This piece closes the wiring window at the back of a robot's base and carries its two cable connectors. Datum: middle of the lower edge of the base's boss, which is 102 wide and 146 high. The window in it is 88 wide, from 12 to 134 up, with 20 mm free depth behind. M4 threads sit 42 to each side, at 5.5 and 140.5 up; a 1 mm gasket lies between.

Each connector has a flange 43 x 93, four M4 screws on 32 x 83 and a back 34 x 57 that reaches 10 behind the flange. Cables hang from both, and levers lock them by hand.

Inside goes an 82 x 38 board with holes for M3 on 72 x 30. Its AA-size cell lies level, 7 below the board's middle, and is changed from outside through a lid of 78 x 29 with two M3 screws 70 apart. An M4 earth terminal is needed inside. Dusty halls; 100 a year.

Two connectors side by side take 86 of the 102 mm width, so they set the layout: both in the upper part, the board below them.

The plate is 4 mm thick where it only closes the window. Under the connectors a pad raises it to 14. There the M4 threads are 9.5 deep and end blind, so no dust gets in along the screws. Two openings of 35 x 65 let the connector backs through, with 15 mm of metal left between them.

Four 7 mm posts, 14 long, hold the board inside the window. With the plate they leave 18 mm between board and lid for the cell and its holder. A 62 x 22 opening gives access to the cell.

I mill it from 6061-T6 plate in two set-ups, front and back. Posts and pad are 28 mm high together and come out of the same 30 mm blank, which leaves 1 mm to face off each side, and at 100 a year no casting pattern is needed. It is then tumbled and painted, with the earth thread and a seat 12 mm wide round it masked, so that the earth lug lies on bare metal.

The part in FreeCAD (millimetres):

```python
"""Connector box. z = 0 lies on the gasket, and +z points outward; the datum, the lower edge of the base's boss, is at y = 40."""

import math
import FreeCAD as App
import Part
from FreeCAD import Vector

PITCH = {3: 0.5, 4: 0.7, 5: 0.8, 6: 1, 8: 1.25, 10: 1.5}
TAP_DRILL = {3: 2.5, 4: 3.3, 5: 4.2, 6: 5, 8: 6.8, 10: 8.5}
CLEAR = {3: 3.4, 4: 4.5, 5: 5.5, 6: 6.6, 8: 9, 10: 11}
DRILL_POINT = 140
EARTH_SCREW, EARTH_THREAD_L = (4, 6), 6.5
BOSS_W = 102
BOSS_BOTTOM = 40
BOSS_TOP = 186
BOSS_CORNER = 5
BOX_T = 4
BOX_PAD_T = 14
BOX_PAD_H = 94
BOX_SCREW_Y, BOX_SCREW_EDGE = 42, 5.5
SOCKET_Y, SOCKET_Z = 25, 129
SOCKET_SCREWS = (32, 83)
SOCKET_CUTOUT = (35, 65)
BOARD_Z = 73
BOARD_SCREWS = (72, 30)
BOARD_POST_D, BOARD_POST_H = 7, 14
CELL_Y = -7
CELL_WINDOW = (62, 22)
CELL_LID_SCREWS = 70

UP = Vector(0, 0, 1)
DOWN = Vector(0, 0, -1)


def grid(w, h, x=0, y=0):
    return [(x + i * w / 2, y + j * h / 2) for i in (-1, 1) for j in (-1, 1)]


def drill(z, face, spots, d, depth, through=True):
    """A set of like holes from height z; the face looks out of the metal. Blind holes are tapped."""
    into = face * -1
    tools = []
    for x, y in spots:
        start = Vector(x, y, z)
        tool = Part.makeCylinder(d / 2, depth, start, into)
        if not through:
            core = TAP_DRILL[d] / 2
            # To the end of the full diameter.
            drill_depth = depth + 2 * PITCH[d]
            point = core / math.tan(math.radians(DRILL_POINT / 2))
            tool = tool.multiFuse([
                Part.makeCylinder(core, drill_depth - depth, start + into * depth, into),
                Part.makeCone(core, 0, point, start + into * drill_depth, into),
            ])
        tools.append(tool)
    return tools


BOX_SPOTS = [(y, z) for y in (-BOX_SCREW_Y, BOX_SCREW_Y) for z in (BOSS_BOTTOM + BOX_SCREW_EDGE, BOSS_TOP - BOX_SCREW_EDGE)]
BOX_HOLES = {
    "base": drill(BOX_T, UP, BOX_SPOTS, CLEAR[4], BOX_T),
    "sockets": drill(BOX_PAD_T, UP, [p for side in (-1, 1) for p in grid(*SOCKET_SCREWS, side * SOCKET_Y, SOCKET_Z)], 4, 9.5, False),
    "board": drill(-BOARD_POST_H, DOWN, grid(*BOARD_SCREWS, 0, BOARD_Z), 3, 5.5, False),
    "earth": drill(0, DOWN, [(0, SOCKET_Z + 40)], EARTH_SCREW[0], EARTH_THREAD_L, False),
    "lid": drill(BOX_T, UP, [(side * CELL_LID_SCREWS / 2, BOARD_Z + CELL_Y) for side in (-1, 1)], 3, BOX_T),
}


def block(xs, ys, zs, corner):
    """A block between these limits, with its upright edges rounded."""
    solid = Part.makeBox(xs[1] - xs[0], ys[1] - ys[0], zs[1] - zs[0], Vector(xs[0], ys[0], zs[0]))
    upright = [e for e in solid.Edges if abs(e.Vertexes[0].Z - e.Vertexes[1].Z) > 0.001]
    return solid.makeFillet(corner, upright)


def about(width, middle=0):
    return middle - width / 2, middle + width / 2


box = block(about(BOSS_W), (BOSS_BOTTOM, BOSS_TOP), (0, BOX_T), BOSS_CORNER)
pad = block(about(BOSS_W - 4), about(BOX_PAD_H, SOCKET_Z), (BOX_T, BOX_PAD_T), 3)
posts = [Part.makeCylinder(BOARD_POST_D / 2, BOARD_POST_H, Vector(x, y, -BOARD_POST_H))
         for x, y in grid(*BOARD_SCREWS, 0, BOARD_Z)]
box = box.multiFuse([pad] + posts).removeSplitter()

for side in (-1, 1):
    box = box.cut(block(about(SOCKET_CUTOUT[0], side * SOCKET_Y), about(SOCKET_CUTOUT[1], SOCKET_Z), (0, BOX_PAD_T), 4.5))
box = box.cut(block(about(CELL_WINDOW[0]), about(CELL_WINDOW[1], BOARD_Z + CELL_Y), (0, BOX_T), 4.5))
for tools in BOX_HOLES.values():
    box = box.cut(tools)

result = box.removeSplitter()
Part.show(result)
```
